In a solder wire feeder, a knurled drive roller pushes the wire, and this second roller presses the wire against it from a sprung lever.

Lengths are from the feeder's mounting plate, along the axle.

- Axle: a shoulder screw, 6 mm thick, free from 9.9 to 29.9 mm.
- Drive roller: 8.7 mm radius, axis 18 mm away when the rollers touch, rim from 21 to 29.8 mm.
- Wire of 0.6 or 0.8 mm runs at 25.5 mm. The 0.6 mm wire must lie 9 mm from the drive roller's axis, and neither size may wander more than 0.5 mm sideways.
- A brass gear, 5 mm wide with an 11 mm bore, turns with the roller and lies between 11 and 16 mm.
- Pressure about 16 N; 330°/s.
- 400 a year.

The two radii have to add up to 18 mm, so this roller gets 9.3 mm. Its groove is 0.4 mm deep, with a flat floor 0.8 mm wide and sides at 45°. Wire of 0.6 mm stands 0.2 mm proud of the rim and 0.8 mm wire 0.4 mm, so both are gripped, and the sloping sides keep them within 0.3 mm of the middle. The thinner wire's centre lies 8.7 + 0.3 = 9 mm from the drive roller's axis, as asked.

The gear is pressed on a knurled hub 11.03 mm across, against a shoulder at 16 mm. Between shoulder and rim the body is 2 mm smaller in radius. The roller is 19.8 mm long on a 20 mm axle, so it turns freely with 0.2 mm of end play.

Solder is soft, but the rim and bore run against steel, so I choose C45. Hub, rim, groove and reamed bore are made in one chucking, which keeps them concentric; the second chucking only faces the end.

The part in build123d (millimetres):

```python
"""Pinch roller."""

import math
from build123d import *

LEAD_IN = 0.4  # chamfer at seats and shaft ends
ROLLER_D = 18
ROLLER_HUB = 11
WIRE_Y = -25.5
WIRE_GROOVE = (0.8, 0.4)
NIP = 0.3  # the drive roller's radius is so much less, and the pinch roller's more, so that the wire lies in line with the guides
AXLE = (6, 20, 5, 9.5, 10, 4.5)
ROLLER_STEPS = (10, 16, 21, 29.8)  # from the plate: hub, gear's shoulder, rim, end


class Outline(BaseSketchObject):
    """A polygon through (x, y); a third number rounds that corner."""

    def __init__(self, points, mode=Mode.ADD):
        corners, edges = [], []
        for before, here, after in zip(points[-1:] + points[:-1], points, points[1:] + points[:1]):
            p = Vector(*here[:2])
            if len(here) < 3 or not here[2]:
                corners.append([p])
                continue
            a, b = (Vector(*before[:2]) - p).normalized(), (Vector(*after[:2]) - p).normalized()
            half = math.radians(a.get_angle(b)) / 2
            corners.append([p + a * (here[2] / math.tan(half)), p + (a + b).normalized() * (here[2] / math.sin(half) - here[2]), p + b * (here[2] / math.tan(half))])
        for corner, following in zip(corners, corners[1:] + corners[:1]):
            if len(corner) == 3:
                edges.append(Edge.make_three_point_arc(*corner))
            if (corner[-1] - following[0]).length > 1e-6:
                edges.append(Edge.make_line(corner[-1], following[0]))
        face = Face(Wire(edges))
        super().__init__(face if face.normal_at().Z > 0 else -face, 0, None, mode)


def span(size, middle=0):
    return (middle - size / 2, middle + size / 2)


def turned(profile):
    """A solid of revolution about z from (radius, z) corners."""
    with BuildPart() as piece:
        with BuildSketch(Plane.XZ):
            Outline(profile)
        revolve(axis=Axis.Z)
    return piece.part


GEAR_PRESS = 0.03

(start, shoulder, rim, end), bore, hub, r = ROLLER_STEPS, AXLE[0] / 2, (ROLLER_HUB + GEAR_PRESS) / 2, ROLLER_D / 2 + NIP
(near, far), floor = span(WIRE_GROOVE[0], -WIRE_Y), r - WIRE_GROOVE[1]
groove = [(r, near - WIRE_GROOVE[1]), (floor, near), (floor, far), (r, far + WIRE_GROOVE[1])]

result = turned([(bore, start), (hub - LEAD_IN, start), (hub, start + LEAD_IN), (hub, shoulder), (r - 2, shoulder), (r - 2, rim), (r, rim), *groove, (r, end - LEAD_IN), (r - LEAD_IN, end), (bore, end)])
```
